Each driven wheel of a transport robot hangs on one part that joins gearbox, wheel axle and hull wall. Datum: the wheel axis, 80 mm above the floor; forward and up are positive.

- Hull wall, inboard: M8 nuts at (±72, −14) and (±45, 57); 6 mm dowels at (±70, 20).
- Gearbox, from inboard: 60 mm pilot, 3 mm long; four M6 screws on a 70 mm circle, put in from outboard.
- Wheel axle, from outboard: 60 mm pilot, 4 mm long; six M8 screws on a 96 mm circle, also from outboard.
- Wheel load: 3.9 kN upward, 46 mm out from the wall, and 1.2 kN fore and aft.
- With the wheel off, the whole drive must come out sideways through an arch of 84 mm radius above the axis.
- A sill starts 82 mm behind the axis and fills the heights from −32 to −2.
- Dry halls, 600 a year.

The gearbox and the axle must share one centre, so both pilots enter the same 60 mm bore, one from each face. Their 3 and 4 mm fit into a 10 mm plate with room between. Both mouths have a 0.5 mm lead-in.

The outline is laser-cut from S355. The bore, dowel holes and threads are then milled in one set-up, and the plate is zinc plated. The axle's M8 screws thread straight into it.

If the two dowels took all the wheel load, each would carry 1,950 N upward and 600 N fore and aft. The 1.2 kN acts at the floor, 100 mm below them, and so adds 1,200 × 0.1/0.14 = 857 N upward to one of them. That one would see √(2,807² + 600²)/28.3 = 101 MPa in shear. The load also tips the plate about its top edge with 3,900 × 0.046 = 179 N m. The lower screws sit 95 mm from that edge and take about 0.9 kN each, little for M8.

The top is a half circle of 81 mm radius, 3 mm inside the arch. Below, the plate stops 20 mm above the floor, and a tail runs back beneath the sill.

CAD program (CadQuery, mm):

```python
"""Drive plate."""

import cadquery as cq

SIDES = (-1, 1)
CLEAR = {3: 3.4, 4: 4.5, 5: 5.5, 6: 6.6, 8: 9, 10: 11}
LEAD_IN = 0.5  # at the mouth of a seat
WHEEL_D = 160
DRIVE_PLATE_T = 10
STUB_PCD = 96
ARCH_R = WHEEL_D / 2 + 4
DRIVE_PLATE_R = ARCH_R - 3  # with its wheel off, the whole drive comes out through the side cover's arch
DRIVE_PLATE_SCREWS = [(s * y, z) for s in SIDES for y, z in ((72, -14), (45, 57))]  # from the axle
DRIVE_DOWELS = [(s * 70, 20) for s in SIDES]
GEAR_PILOT = 60
GEAR_PCD = 70

r = DRIVE_PLATE_R
corners = [(r, -24, 8), (45, -60, 8), (-85, -60, 4), (-108, -34, 2), (-r, -34, 4)]  # (u, v, radius)

plate = (
    cq.Workplane("XY")
    .polyline([(r, 0), *[(u, v) for u, v, _ in corners], (-r, 0)])
    .threePointArc((0, r), (r, 0))
    .close()
    .extrude(DRIVE_PLATE_T)
)
for u, v, radius in corners:
    plate = plate.edges(cq.selectors.NearestToPointSelector((u, v, DRIVE_PLATE_T / 2))).fillet(radius)

# the gearbox enters one face and the stub axle the other
plate = (
    plate.faces(">Z")
    .workplane(origin=(0, 0, 0))
    .hole(GEAR_PILOT)
    .edges("%CIRCLE")
    .filter(lambda e: abs(e.radius() - GEAR_PILOT / 2) < 1e-3)
    .chamfer(LEAD_IN)
)

plate = (
    plate.faces(">Z")
    .workplane(origin=(0, 0, 0))
    .polarArray(GEAR_PCD / 2, 45, 360, 4)
    .hole(CLEAR[6])
    .polarArray(STUB_PCD / 2, 0, 360, 6)
    .hole(8)
    .pushPoints(DRIVE_PLATE_SCREWS)
    .hole(CLEAR[8])
    .pushPoints(DRIVE_DOWELS)
    .hole(5.97)
)

result = plate
```
